Both arms of an animatronic dinosaur swing together on one cross shaft, 12.5 degrees each way, 15 times a minute. From the figure's middle plane, two ball bearings with 20 mm bores sit 110 mm to either side. A 12 mm thick drive lever is welded on between 66 and 78 mm to the left, before the bearings go on from the ends. The arms' hubs, 24 mm long with a 20 mm bore, are centred 336 mm out on each side; they are fitted last and must come off again for service. The drive can put 84 N m into the shaft, and a visitor tugging at one hand up to 110 N m, as twist or as bending. Sixty a year, in damp air.

Because the bearings and hubs all slide on from the ends, the shaft can be one plain diameter. Plain 20 mm bright bar in S355 fits the bearings as it comes, so it is only sawn, chamfered 0.5 mm and drilled. Bare, it would rust in damp air and seize in the hubs: once the lever is welded on, the shaft is painted between the bearings, and from there to its ends, where bearings and hubs slide, it stays bare and is greased.

It is 696 mm long and ends flush with the outer faces of the hubs. The tug of 110 N m makes 140 MPa in bending or 70 MPa in twist in the full section. Even if all the bending reached a cross hole, it would make about 285 MPa there, below the 345 MPa yield of S355 at this thickness.

Each arm is held by a pin through hub and shaft, which can be driven out again. The 6 mm cross holes lie 12 mm from the ends, in the middle of the hubs, and run parallel so that both arms hang alike. At 110 N m each side of the pin carries 110 / 0.020 = 5.5 kN. A key would need a milled slot and something more to hold the hub endways.

CAD program (CadQuery, mm):

```python
"""Arm shaft. It lies along z, from its left end at z = 0 to its right end; the figure's middle plane is at z = 348."""

import cadquery as cq

UCP204_BORE = 20
ARM_HUB = (40, 24)
ARM_HUB_Y = 336
ROLL_PIN = (6, 40, 1.2)
ARM_SHAFT_L = 2 * ARM_HUB_Y + ARM_HUB[1]
BORE_EDGE = 0.5

shaft = (
    cq.Workplane("XY")
    .circle(UCP204_BORE / 2)
    .extrude(ARM_SHAFT_L)
    .edges("%CIRCLE")
    .chamfer(BORE_EDGE)
)

pin_holes = (
    cq.Workplane("YZ")
    .pushPoints([(0, ARM_SHAFT_L / 2 + side * ARM_HUB_Y) for side in (-1, 1)])
    .circle(ROLL_PIN[0] / 2)
    .extrude(UCP204_BORE, both=True)
)

result = shaft.cut(pin_holes)
```
